The thread feeder of a warp tying machine is a steel bar, 3 mm thick and 12 high, that slides 22.5 mm back and forth beside a steel side plate. We want a replaceable wear strip between the two.

The gap from bar to plate is 0.5 mm, and the bar needs 0.1 mm of it as play. A fixed stud of 5.96 mm stands out of the plate and passes through a slot in the bar. From 16 to 28 mm ahead of the stud, the bar runs in a guide block. The block's slot is 12.2 mm high and open toward the plate.

The strip must stay put at 600 strokes a minute, and there is no depth for a screw head. Side load is light. Oil is given by hand once a day, and lint gets in. 300 a year will do.

Steel sliding on steel with a drop of oil a day would score both bar and plate. A strip of phosphor bronze takes the wear instead and is cheap to change. At 0.4 mm thick it leaves the bar its 0.1 mm of play.

With no room for screws, the neighbours hold it. The stud passes through a 6.1 mm hole, so the strip can't travel with the bar. Its front end lies in the guide block's slot: at 12 mm high in 12.2 mm, it can't turn about the stud either. The plate and the bar keep it in sideways.

It is 36 mm long, from the block's front face, 28 mm ahead of the stud, to 8 mm behind it. That supports the bar both in the guide and at the stud.

The outline and hole are laser cut from flat sheet, with 1 mm corner radii.

CAD program (FreeCAD, mm):

```python
"""Feeder liner."""

import FreeCAD as App
import Part
from FreeCAD import Vector

MID_Z = 82
CUT_PLAY = 0.1
PIN_D = 6
LEVER_T = 3
RIGHT_PLATE_X = 52
BLOCK_Y = (44, 56)
STAR_AT = (72, 82)
LANE = {"feeder": 50}


def make_feeder_liner():
    """A wear strip between the feeder and the side plate.

    Drawn in its place in the machine: the stud's axis is at y = 72, z = 82 (STAR_AT), ahead is -y, and the plate's face is at x = 52.
    """
    start = LANE["feeder"] + LEVER_T / 2 + CUT_PLAY
    thickness = RIGHT_PLATE_X - start
    liner = Part.makeBox(thickness, STAR_AT[0] + 8 - BLOCK_Y[0], 12, Vector(start, BLOCK_Y[0], MID_Z - 6))
    corners = [e for e in liner.Edges if abs(e.Length - thickness) < 1e-6]
    liner = liner.makeFillet(1, corners)
    hole = Part.makeCylinder((PIN_D + CUT_PLAY) / 2, thickness + 2, Vector(start - 1, *STAR_AT), Vector(1, 0, 0))
    return liner.cut(hole)


result = make_feeder_liner()
Part.show(result)
```
